One side of a gripper's box in a snack kiosk is to be closed so that the actuator inside stays in view and fingers stay out. The box's top and bottom plates are each 8 mm thick, 103 mm long and 114 mm apart over their outer faces; measured from their rear ends, each has a tab 14 mm long that stands 3 mm out of its side at 47 mm, and M3 threads in mid-thickness at 18 and 96 mm. It carries no load but an occasional knock, and 1,500 are needed a year.

To see in, the panel has to be clear. Acrylic cuts on a laser with a clean, glossy edge, where polycarbonate would turn brown, and knocks here are light.

The sheet is 3 mm thick, so it ends flush with the tabs. It covers the full 114 mm height and is 102.5 mm long, which leaves 0.5 mm free at the rear. Corners are rounded to 2 mm.

Two notches, each 14.6 mm long, drop over the tabs and place the panel before any screw is in. The 0.3 mm at each end keeps the brittle sheet from being wedged. Four 3.4 mm holes give the M3 screws play for the same reason. The whole part is one flat cut, with no second operation.

CAD program (FreeCAD, mm):

```python
"""Window, flat: x runs forward, and the box plates' rear ends lie at x = 90; y = 0 is at mid-height, and z = 0 is the face that lies on the plates."""

import FreeCAD as App
import Part
from FreeCAD import Vector

FLANGE_X = 75
CLEAR = {3: 3.4}
ADAPTER = {"thick": 10}
BOX = {"high": 114, "step": 5, "plate": 8, "front": 193, "window": 3, "window_screws": (108, 186), "slot": (137, 24, 8), "tab": 14}


def slab(at, long, wide, low, high, radius):
    """A rounded rectangle about a place, extruded along its z axis."""
    corner = at + Vector(-long / 2, -wide / 2, low)
    body = Part.makeBox(long, wide, high - low, corner)
    upright = [e for e in body.Edges if e.BoundBox.ZLength > (high - low) / 2]
    return body.makeFillet(radius, upright)


BOX_BACK = FLANGE_X + ADAPTER["thick"] + BOX["step"]  # x of the rear ends of the box's top and bottom plates
WINDOW_SCREWS = [(x, z * (BOX["high"] - BOX["plate"]) / 2) for x in BOX["window_screws"] for z in (-1, 1)]

thick = BOX["window"]
back = BOX_BACK + 0.5

plate = slab(Vector((back + BOX["front"]) / 2, 0, 0), BOX["front"] - back, BOX["high"], 0, thick, 2)

cuts = []
for side in (-1, 1):
    at = Vector(BOX["slot"][0], side * BOX["high"] / 2, 0)
    cuts.append(slab(at, BOX["tab"] + 0.6, 2 * BOX["plate"] + 0.6, -1, thick + 1, 0.5))
for x, y in WINDOW_SCREWS:
    cuts.append(Part.makeCylinder(CLEAR[3] / 2, thick + 2, Vector(x, y, -1)))

result = plate.cut(cuts).removeSplitter()
Part.show(result)
```
